This floor ties the sensor bay of a drone's pod to two upright frames, each 6 mm thick and 283 mm apart. Measured from the front frame's rear face, a sensor of up to 180 × 150 mm passes up through the floor, centred at 177 mm. Its carrier hangs on four M5 screws at 105 and 249 mm, 92 mm either side of the centre line, and pulls with 235 N. Four M5 leg bolts come up at 9 and 59 mm, 25 mm either side; a landing on one foot pulls the two on the far side with about 550 N each. All eight end in bonded anchor nuts with an 8 mm barrel and a 17 mm flange. The shell inside is about 259 mm wide at the front and 222 mm at the rear, at the level of the floor's underside, and widens upward. Yearly need: 100.

Nearly half of this floor is a hole, so what counts is the strip left on each side. I cut it from 6 mm plywood. Beside the forward carrier screw the strip is about 43 mm wide less the nut's hole, and 235 N bends it to about 22 MPa. At 4 mm that would be 50 MPa.

The opening is 190 × 160 mm with 12 mm corners. The outline follows the shell, so the long edges can be bonded to it and carry the belly's pull round the opening. The shell leans outward and the edges are cut square, so they meet it at the underside only; thickened epoxy must fill the wedge above, about 4.5 mm wide at the top. Two tabs, 30 mm wide, enter each frame. The nuts sit in 8.2 mm holes with their flanges on top; a leg bolt's 550 N shears the wood round a flange at 550 / (π × 17 × 6) = 1.7 MPa. There is a further window of 52 × 56 mm near the front. A laser cuts all of it in one pass.

The model, in build123d:

```python
"""Bay sill. Takes the payload and the front legs' bolts into both frames; bonded to the shell, it carries the belly's pull round the opening.

x runs aft, with the front frame's rear face at x = -344; y runs to the right from the centre line; z = 0 is the floor's top.
"""

import functools
import math
from bisect import bisect
from itertools import accumulate
from build123d import *

GLUE = 0.1  # bond line
POD_MID = 790  # widest line and thrust line
POD_WALL = 1.2
POD_DRAFT = 3
POD_ROWS = [(-799, 5, 781, 797, 2.4, 0), (-795, 17, 757, 810, 2.5, 0), (-784, 32, 724, 829, 2.6, 0), (-760, 53, 674, 863, 2.7, 0), (-700, 88, 594, 938, 2.9, 0),
            (-600, 129, 549, 1029, 3.2, 0), (-480, 157, 547, 1096, 3.3, 0), (-370, 164, 551, 1116, 3.4, 0), (-280, 159, 554, 1106, 3.5, 0), (-200, 151, 556, 1082, 3.6, 0),
            (-80, 141, 558, 1040, 3.7, 0), (100, 129, 562, 997, 3.5, 3), (200, 119, 583, 965, 3.2, 3), (300, 107, 637, 942, 3.4, 3), (420, 88, 712, 916, 4.4, 3)]
FRONT_FRAME = (-350, 6)
WING_FRAME = (-61, 6)
SILL = (604, 6)
TAB = 30
TAB_Y = 45
BAY, PAYLOAD_X = (190, 160), -167  # the sill's opening, 5 clear all round the largest payload, and the x of its middle
PAYLOAD_SCREWS = (144, 184)
TEE_HOLE = 8.2
LEGS_X = (-310, 138)
LEG_BOLTS = (25, 25)


def sin(angle):
    return math.sin(math.radians(angle))


def cos(angle):
    return math.cos(math.radians(angle))


def tan(angle):
    return math.tan(math.radians(angle))


def back(frame):
    return frame[0] + frame[1]


def even(rows, count):
    """Rows at steps that grow evenly from the nose, on curves that pass through the given ones and never overshoot."""
    steps = [math.hypot(b[0] - a[0], max(abs(v - u) for u, v in zip(a[1:], b[1:]))) for a, b in zip(rows, rows[1:])]
    rates = [[(v - u) / h for u, v in zip(a, b)] for a, b, h in zip(rows, rows[1:], steps)]
    slopes = [rates[0], *([2 * p * q / (p + q) if p * q > 0 else 0 for p, q in zip(a, b)] for a, b in zip(rates, rates[1:])), rates[-1]]
    out = []
    for i in range(count):
        s, k = (0.3 * i / (count - 1) + 0.7 * (i / (count - 1)) ** 2) * sum(steps), 0
        while k < len(steps) - 1 and s > steps[k]:
            s, k = s - steps[k], k + 1
        t, h = s / steps[k], steps[k]
        out.append([(1 + 2 * t) * (1 - t) ** 2 * a + t * (1 - t) ** 2 * h * p + t * t * (3 - 2 * t) * b + t * t * (t - 1) * h * q
                    for a, b, p, q in zip(rows[k], rows[k + 1], slopes[k], slopes[k + 1])])
    return out


def flank(x, half, belly, top, fullness, draft):
    """The right half of a pod section, from the back to the belly: points at even steps, each with the way along the curve."""
    fine = []
    for k in range(401):
        out = sin(k * 0.45) ** (2 / fullness) if 0 < k < 400 else 0
        high = top - POD_MID - tan(draft) * half * out if k < 200 else belly - POD_MID + tan(POD_DRAFT) * half * out
        fine.append(Vector(x, half * out, POD_MID + high * abs(cos(k * 0.45)) ** (2 / fullness)))
    run = [0, *accumulate((b - a).length for a, b in zip(fine, fine[1:]))]
    spots = [(bisect(run, s := run[-1] * k / 16) - 1, s) for k in range(1, 16)]
    between = [(fine[i] + (way := (fine[i + 1] - fine[i]).normalized()) * (s - run[i]), way) for i, s in spots]
    return [(fine[0], Vector(0, cos(draft), -sin(draft))), *between, (fine[-1], Vector(0, -cos(POD_DRAFT), -sin(POD_DRAFT)))]


@functools.cache
def pod_flanks():
    return [flank(*row) for row in even(POD_ROWS, 26)]


@functools.cache
def pod_body(inset=0.0):
    """The pod's outer form, or what lies so far inside it."""
    flanks, sections = pod_flanks(), []
    for fore, here, aft in zip([flanks[0], *flanks], flanks, [*flanks[1:], flanks[-1]]):
        normals = [Vector(0, -way.Z, way.Y) for _, way in here]
        slopes = [(b - a).dot(normal) / (b.X - a.X) for (a, _), (b, _), normal in zip(fore, aft, normals)]
        shift = slopes[8] / math.hypot(1, slopes[8])
        normals[0], normals[-1] = (Vector(0, 0, 1 / normal.Z) for normal in (normals[0], normals[-1]))  # the ends stay on the centre plane
        points = [p + (Vector(shift, 0, 0) - normal * (math.hypot(1, slope) - slope * shift)) * inset for (p, _), normal, slope in zip(here, normals, slopes)]
        step = sum((b - a).length for a, b in zip(points, points[1:])) / 16
        edge = Edge.make_spline(points, [here[0][1] * step, here[-1][1] * step], parameters=list(range(17)), scale=False)
        sections.append(Wire([edge, edge.mirror(Plane.XZ)]))
    return Solid.make_loft(sections)


def pod_room(wall=POD_WALL):
    """What frames and pads may fill."""
    return pod_body(wall + 2 * GLUE)


def pod_section(plane, wall=POD_WALL):
    """The room's outline in a plane, in that plane's coordinates."""
    return plane.to_local_coords(pod_room(wall).intersect(Face.make_rect(4000, 4000, plane)).faces()[0])


def leg_holes(x):
    return [(x + i * LEG_BOLTS[0], j * LEG_BOLTS[1]) for j in (-1, 1) for i in (-1, 1)]


def payload_screws():
    return [(i * PAYLOAD_SCREWS[0] / 2, j * PAYLOAD_SCREWS[1] / 2) for i in (-1, 1) for j in (-1, 1)]


def floor_openings(windows, holes):
    """Windows as (x, y, length, width), holes as (x, y, d)."""
    with BuildSketch() as openings:
        for x, y, length, width in windows:
            with Locations((x, y)):
                RectangleRounded(length, width, min(12, width / 3, length / 3))
        for x, y, d in holes:
            with Locations((x, y)):
                Circle(d / 2)
    return openings.sketch


def tee_nut_spots():
    """For the front legs' bolts, the payload's screws and the rear legs' bolts; the last four are not in this floor."""
    return [*leg_holes(LEGS_X[0]), *[(PAYLOAD_X + x, y) for x, y in payload_screws()], *leg_holes(LEGS_X[1])]


size = SILL
front = FRONT_FRAME
rear = WING_FRAME
windows = [(PAYLOAD_X, 0, *BAY), (LEGS_X[0], -78, 52, 56)]
holes = [(*p, TEE_HOLE) for p in tee_nut_spots()[:8]]

start, end = back(front), rear[0]
with BuildPart() as plate:
    with BuildSketch():
        if len(size) > 2:
            Polygon((start, -size[1] / 2), (end, -size[2] / 2), (end, size[2] / 2), (start, size[1] / 2), align=None)
        else:
            add(pod_section(Plane.XY.offset(size[0] - size[1])))
            with Locations(((start + end) / 2, 0)):
                Rectangle(end - start, 400, mode=Mode.INTERSECT)
        with Locations(*[((front[0] + back(rear)) / 2, way * TAB_Y) for way in (-1, 1)]):
            Rectangle(back(rear) - front[0], TAB)
        add(floor_openings(windows, holes), mode=Mode.SUBTRACT)
    extrude(amount=-size[-1])

result = plate.part
```
